- Two of these keep the corner of a gantry carriage square, where a level saddle plate meets an upright back plate. A long lifting ram hangs from the back plate.
- Datum: the inside corner.
- Saddle plate: 20 mm thick, holes for M8 at 35 and 65 mm from the corner, heads sunk below.
- Back plate: 20 mm thick, holes for M8 at 40 and 78 mm up, heads sunk in its far side.
- Room: a drive's adjusting screw passes 104 mm above the saddle.
- Load: hard braking at 9 m/s² of 126 kg, hanging 1.26 m below, gives 1.4 kN m, or 0.7 kN m each if nothing else helps.
- The carriage is moved on two axes, so keep it light.
- 80 a year.

Screw pull sets the size here. Under 0.7 kN m about the corner, the outer saddle screw carries 700,000 x 65 / (35² + 65²) = 8.3 kN, and the upper back screw 7.1 kN. Braking the other way closes the corner, and the piece then tips about its far ends, 80 mm out and 95 mm up. The inner saddle screw carries 700,000 x 45 / (45² + 15²) = 14 kN, and the lower back screw 11.6 kN. An M8 screw of class 12.9 bears 35 kN. M8 threads 16 mm deep, twice the diameter, suit that in aluminium.

The piece is a triangle with blunt tips, 80 mm long and 95 mm high, 9 mm under the drive's screw. Both tips are 25 mm wide; with sharp ones the outermost threads would break out. Thickness is 15 mm, which leaves 3.5 mm beside each thread.

It is milled from 6061 plate in two set-ups, which makes the two bearing edges square to each other. The edge holes are drilled in a jig. Steel of this shape would weigh nearly three times as much.

The part in CadQuery (millimetres):

```python
"""Knee, lying flat: from the inside corner, x runs out along the saddle and y up the back plate."""

import cadquery as cq

MEDIUM = 15
KNEE_L = 80
KNEE_H = 95
KNEE_TOE = 25
KNEE_FOOT_SCREWS = (35, 65)
KNEE_BACK_SCREWS = (40, 78)
COARSE = {5: 0.8, 6: 1, 8: 1.25, 10: 1.5, 12: 1.75, 16: 2}  # ISO 261


def tapped(piece, m, depth):
    """Cuts blind tapped holes at the points on the stack, with the core drilled on past the thread."""
    pitch = COARSE[m]
    core = round(m - pitch, 1)
    return piece.cboreHole(core, m, depth, depth + 3 * pitch)


part = (
    cq.Workplane("XY")
    .polyline([(0, 0), (KNEE_L, 0), (KNEE_L, KNEE_TOE), (KNEE_TOE, KNEE_H), (0, KNEE_H)])
    .close()
    .extrude(MEDIUM)
)

# foot screws, from y = 0
part = tapped(
    part.copyWorkplane(cq.Workplane("XZ")).pushPoints([(x, MEDIUM / 2) for x in KNEE_FOOT_SCREWS]),
    8,
    16,
)

# back screws, from x = 0
part = tapped(
    part.copyWorkplane(cq.Workplane("ZY")).pushPoints([(MEDIUM / 2, y) for y in KNEE_BACK_SCREWS]),
    8,
    16,
)

result = part
```
